The upper arm of a six-axis robot needs a link between its shoulder and elbow joints, which end in two aluminium collars.

Datum: the floor of the shoulder's collar.
- Collars: bores of 80.1 mm, 23 mm deep, facing each other, with their floors 299.2 mm apart. Each has a pair of opposite 4 mm cross holes, 5 mm from its floor.
- Function: the elbow's axis must stay parallel to the shoulder's, and the cross holes set this.
- Inside: wires with a loose turn 57 mm across, which must not chafe.
- Load: 150 Nm peak, in bending or twisting, with many reversals. The arm must feel stiff: the link may tilt the elbow by 0.002 rad at most.
- Low weight matters, as the shoulder lifts this part.
- Visible, indoors; 20 a year.

Bending and twisting from any side call for a round tube, and low weight for aluminium. I saw it from drawn 6061-T6, 80 mm outside with a 3 mm wall, to 299.2 mm, so both ends rest on the collars' floors. Drawn tube of this size can come 0.2 mm over or under. Over, it is too thick for the 80.1 mm bores, so I turn the last 23 mm at each end down to 80 mm; under, it goes in as it is. The 74 mm bore leaves room round the wires' loose turn.

The section modulus is about 13,500 mm³, so 150 Nm gives 11 MPa. Stiffness decides more than strength: the tube's ends tilt by 150 Nm x 299 mm / (69 GPa x 539,000 mm⁴) = 0.0012 rad. Twisted by the same moment the tube turns about 0.0016 rad, still inside the limit.

The gap in the collars is 0.05 mm all round, or up to 0.15 mm if the tube came under size. Both suit a gap-filling epoxy adhesive, which carries the load over 23 mm at each end. Four 4 mm holes, 5 mm from the ends, take cross pins. All four are drilled and reamed in one jig and lie in one plane, and so hold the two joints' axes parallel while the glue sets. The outside is painted, except for the last 23 mm at each end: paint there would fill the gap, and the glue would hold only to the paint.

CAD program (CadQuery, mm):

```python
"""Upper tube. Its four pin holes lie in one plane, which sets the elbow's axis parallel to the shoulder's.
z runs along the tube from the shoulder's axis; the floor of the shoulder's collar lies at z = 62.9."""

import cadquery as cq

UPPER_ARM = 425
UPPER_TUBE_D = 80
UPPER_TUBE_WALL = 3
COLLAR_CONE = 7
TUBE_LAP = 23
REACH = 71.9
PIN_D = 4

TUBE_END = 2 * COLLAR_CONE - TUBE_LAP
PIN_Z = REACH + TUBE_END / 2 + 0.5

tube = (
    cq.Workplane("XY", origin=(0, 0, REACH + TUBE_END))
    .circle(UPPER_TUBE_D / 2)
    .circle(UPPER_TUBE_D / 2 - UPPER_TUBE_WALL)
    .extrude(UPPER_ARM - 2 * (REACH + TUBE_END))
)
pins = (
    cq.Workplane("YZ")
    .pushPoints([(0, PIN_Z), (0, UPPER_ARM - PIN_Z)])
    .circle(PIN_D / 2)
    .extrude(UPPER_TUBE_D, both=True)
)

result = tube.cut(pins)
```
